- The moving column of a camera lift, with 900 mm of stroke.
- Datum: its foot, which bears on a ball nut's flange. The head's floor plate bears on its top, 1,068 mm higher. Both have four M5 screws on a 38 mm circle.
- A 16 mm ball screw runs up inside. Its tip carries a sliding guide 18.6 mm in diameter, which needs a round, straight way.
- Two rail blocks in front, centred 32.5 and 91.5 mm up, each with four M4 threads on 26 × 26 mm.
- Two flat leads, together 9 × 5.2 mm, enter from behind about 96 mm up and leave at the top.
- The legs of an energy chain leave 46 mm across for the column.
- It slides through a wiper, so its outside must be smooth and constant.
- Loads: a 4 kg head, 48 mm behind the column's axis and about 1.2 m above the upper block; braking at 2.4 m/s²; 600 N peak from the nut.
- 100 a year, dry indoor air.

Screw guide, cable ways and screw ports all run the full length, so one extruded section can hold them all. It needs a hollow die of its own, which 100 columns a year have to repay. 6063-T6 extrudes well, and anodising gives the wiper a hard surface.

The section is a 40 mm square tube with 2.5 mm walls, 3 mm clear of the chain on each side. A core with a 19 mm bore stands on diagonal webs and leaves 0.2 mm round the guide and 1.5 mm round the screw. Between core and wall are 6 mm, enough for the 5.2 mm stack of leads. A 13 × 44 mm window in the rear wall lets them in.

The ports are tapped 15 mm deep. The lowest cross hole for the rail blocks starts about 17 mm up, so the two don't meet.

Braking bends the column with 4 × 2.4 × 1.2 = 12 N m from the head and 1.9 × 2.4 × 0.49 = 2 N m from its own mass above the upper block, 14 N m in all. It is weakest 104.5 mm up, where the upper cross holes lie beside the window. The outer tube alone, at about 2,500 mm³ there, sees about 5.6 MPa, and 6063-T6 yields at about 170 MPa.

CAD program (build123d, mm):

```python
"""Lift column."""

import math
from build123d import *

UP, DOWN, FRONT, REAR, LEFT, RIGHT = (Vector(v) for v in ((0, 0, 1), (0, 0, -1), (0, -1, 0), (0, 1, 0), (1, 0, 0), (-1, 0, 0)))
SIDES = (1, -1)
HANGING = (Align.CENTER, Align.CENTER, Align.MAX)
CLEAR = {3: 3.4, 4: 4.5, 5: 5.5, 6: 6.6}
BLOCK_Z = 1428
PORT_THREAD = (5, 15)
RAIL_BLOCK_Z = (392.5, 451.5)
RAIL_BLOCK_HOLES = (26, 26)
COLUMN, COLUMN_WALL, COLUMN_BORE, COLUMN_Z = 40, 2.5, 19, 360
COLUMN_WINDOW, COLUMN_WINDOW_Z = (13, 44), 456
NUT_CIRCLE = 38


def polar(r, angle):
    return r * math.cos(math.radians(angle)), r * math.sin(math.radians(angle))


def circle_of(d, count=4, start=45, centre=(0, 0)):
    return [(centre[0] + x, centre[1] + y) for x, y in (polar(d / 2, start + 360 * k / count) for k in range(count))]


def corners(span, centre=(0, 0)):
    return [(centre[0] + i * span[0] / 2, centre[1] + k * span[1] / 2) for i in SIDES for k in SIDES]


def seat(point, way):
    """A place on a face, with z pointing out of it: where a hole starts and a screw's head bears."""
    way = Vector(way).normalized()
    across = LEFT if abs(way.X) < 0.9 else REAR
    return Plane(Vector(point), x_dir=across - way * across.dot(way), z_dir=way).location


def seats(points, level, way=UP):
    """Seats on a face square to an axis; the points give the other two coordinates."""
    k = max(range(3), key=lambda i: abs(tuple(way)[i]))
    return [seat((*p[:k], level, *p[k:]), way) for p in points]


def both_ends(points, length):
    """Seats on both ends of a piece that stands on z = 0."""
    return seats(points, 0, DOWN) + seats(points, length)


def drill(places, d, depth):
    with Locations(*places):
        Cylinder(d / 2, depth, align=HANGING, mode=Mode.SUBTRACT)


def oblong(size, radius, centre=(0, 0)):
    with BuildSketch() as outline:
        with Locations(centre):
            RectangleRounded(size[0], size[1], radius)
    return outline.face()


def from_front(y):
    """The plane at y, seen from the front: x across, z up."""
    return Plane.XZ.offset(-y)


COLUMN_SCREWS = [p for z in RAIL_BLOCK_Z for p in corners(RAIL_BLOCK_HOLES, (0, z))]


def column_section():
    """A square tube round the screw's bore, with four screw ports on its webs and four ways for cables."""
    with BuildSketch() as section:
        RectangleRounded(COLUMN, COLUMN, 4)
        Rectangle(COLUMN - 2 * COLUMN_WALL, COLUMN - 2 * COLUMN_WALL, mode=Mode.SUBTRACT)
        Circle(COLUMN_BORE / 2 + 2)
        Rectangle(NUT_CIRCLE, 3, rotation=45)
        Rectangle(NUT_CIRCLE, 3, rotation=-45)
        with Locations(*circle_of(COLUMN * 0.99)):
            Rectangle(8, 8)
        with Locations(*circle_of(NUT_CIRCLE)):
            Circle(4.4)
            Circle(2.1, mode=Mode.SUBTRACT)
        Circle(COLUMN_BORE / 2, mode=Mode.SUBTRACT)
    return section.face()


COLUMN_LENGTH = BLOCK_Z - COLUMN_Z
COLUMN_SEATS = seats([(x, z - COLUMN_Z) for x, z in COLUMN_SCREWS], COLUMN / 2, REAR)


def column_window():
    return from_front(COLUMN / 2) * oblong(COLUMN_WINDOW, 4, (0, COLUMN_WINDOW_Z - COLUMN_Z))


with BuildPart() as column:
    extrude(column_section(), COLUMN_LENGTH)
    drill(both_ends(circle_of(NUT_CIRCLE), COLUMN_LENGTH), *PORT_THREAD)
    drill(COLUMN_SEATS, CLEAR[4], COLUMN)
    extrude(column_window(), COLUMN_WALL + 1, dir=FRONT, mode=Mode.SUBTRACT)

result = column.part
```
